Please design the blade that air pushes round inside a small rotary actuator. The origin is the chamber's centre, and the blade points along +x.

The chamber is 27 mm across and 21.5 mm high, with 2 mm radii where its wall meets floor and ceiling. Rubber will be bonded round the blade's edges and both hub ends, and needs about 1.25 mm of room there. A fixed seal standing at radius 5.25 mm wipes the hub and wants 0.25 mm of squeeze.

The shaft is 7.98 mm, with an 8.9 mm collar from z = 8.5 to 9.5. It has holes along x at z = ±4 for two 2.5 x 14 mm pins, which are pressed in from the blade's tip.

At each end of the stroke the blade hits 7 mm buffers. With the blade at the first stop, their axis is at (7, -6.5); the other stop mirrors this on the opposite face. The shock is 3.8 N m and the pressure 10 bar. A light rotor makes the shock smaller. Yearly need: 1,500.

Low inertia and a good bond for rubber point to aluminium. I mill the vane from 6061 flat bar, ream the bore and pin holes, and anodise it.

The stops fix the blade's thickness: 2 x (6.5 - 3.5) = 6 mm. That leaves 1.75 mm of metal on each side of a pin hole. The hub is 11 mm across, which gives the fixed seal its 0.25 mm of squeeze. Height is 19 mm and reach 12.25 mm, so 1.25 mm remains for rubber on every side.

The blade runs into the hub with 3.5 mm radii. They end 6.2 mm from the axis, so the buffers, which touch at 7 mm, still meet a flat face.

The bore is 8 mm, with a 9 mm counterbore 1 mm deep that takes the shaft's collar. The pins enter along the blade, where the metal is thickest. At the shaft's surface they share 3,800 / 4 = 950 N, about 97 MPa of shear in each.

CAD program (CadQuery, mm):

```python
"""Vane."""

import cadquery as cq

LOWER_H = 13.5
LEAD = 0.3
PRESS = -0.02
CHAMBER_D, FLOOR_Z, CEILING_Z = 27, 0.5, 8.5  # floor above the base of a ring LOWER_H high, ceiling above its top
CHAMBER_H = LOWER_H - FLOOR_Z + CEILING_Z
SHAFT_D = 8
COLLAR_D, COLLAR_H = 9, 1
VANE_HUB_D, BLADE_T, VANE_ROOT_R, VANE_GAP = 11, 6, 3.5, 1.25
VANE_H = CHAMBER_H - 2 * VANE_GAP
VANE_TIP, VANE_CORNER = CHAMBER_D / 2 - VANE_GAP, 0.5
VANE_PIN, VANE_PIN_ZS = (2.5, 14), (4, -4)

COLLAR_Z = VANE_H / 2 - COLLAR_H


def vane_blank():
    blade = cq.Workplane("XY").box(VANE_TIP, BLADE_T, VANE_H, centered=(False, True, True))
    return (
        cq.Workplane("XY")
        .circle(VANE_HUB_D / 2)
        .extrude(VANE_H / 2, both=True)
        .union(blade)
        .edges("|Z")
        .edges("<X")
        .fillet(VANE_ROOT_R)
        .faces(">X")
        .edges("|Y")
        .chamfer(VANE_CORNER)
    )


# Hub and blade; the fixed seal wipes the hub
vane = (
    vane_blank()
    .copyWorkplane(cq.Workplane("XY", origin=(0, 0, VANE_H / 2)))
    .circle(COLLAR_D / 2)
    .cutBlind(-COLLAR_H)
    .copyWorkplane(cq.Workplane("XY", origin=(0, 0, COLLAR_Z)))
    .cskHole(SHAFT_D, SHAFT_D + 2 * LEAD, 90)
    .copyWorkplane(cq.Workplane("YZ", origin=(VANE_TIP, 0, 0)))
    .pushPoints([(0, z) for z in VANE_PIN_ZS])
    .cskHole(VANE_PIN[0] + PRESS, VANE_PIN[0] + 2 * LEAD, 90, depth=VANE_TIP)
)

result = vane
```
